Please design the link between a drone's battery socket and its main switch, one for plus and one for minus, 200 a year.

Both ends are M8 threads, 12 mm deep, in terminals whose faces lie in one plane. The socket's two poles are 11 mm either side of the centre line. The switch's inputs are 24 mm higher and 18 mm from the centre line. A 2 mm barrier stands between the socket's poles, and the bars must keep at least 1.5 mm of air to it. The M8 × 12 screws each have a 0.5 mm wave washer, 16 mm across.

The current is about 260 A in loaded hover and 640 A at its short peak, at 68 V. The links sit in a closed, dry room without moving air, so they should add next to no heat. Vibration is constant.

The terminals lie in one plane, 25 mm apart (24 up and 7 across), so a flat bar does the job and needs no bend. It is laser cut from copper and tinned, which keeps the contact faces from tarnishing.

I make it 16 mm wide, like the washers, and 3 mm thick. Over 25 mm this section of 48 mm² has about 9 microohms. That gives 0.6 W at 260 A and under 4 W at the 640 A peak, which the terminals carry off easily.

The width also fits beside the barrier. At the socket the bar's edge lies 3 mm from the centre line, so 2 mm of air remain.

With bar and washer, the M8 × 12 screw still has 8.5 mm of thread. The holes are 8.6 mm, for small errors between the two units. Round ends leave no corners near the other pole, and the bar fits either side, either way round.

The part in build123d (millimetres):

```python
"""Bus bar. From a pole of the battery socket to its input on the main switch."""

from build123d import *

SWITCH_IN = (18, -98)
BUS_T = 3
BUS_W = 16
INLET_Z = -122
INLET_POLES = 22
CLEAR = {2.5: 2.9, 3: 3.4, 4: 4.5, 5: 5.5, 6: 6.6, 8: 8.6}
BUS_ENDS = [(INLET_POLES / 2, INLET_Z), SWITCH_IN]
BUS_L = (Vector(BUS_ENDS[1]) - Vector(BUS_ENDS[0])).length

with BuildPart() as bar:
    with BuildSketch():
        SlotCenterToCenter(BUS_L, BUS_W)
        with GridLocations(BUS_L, 0, 2, 1):
            Circle(CLEAR[8] / 2, mode=Mode.SUBTRACT)
    extrude(amount=BUS_T)

result = bar.part
```
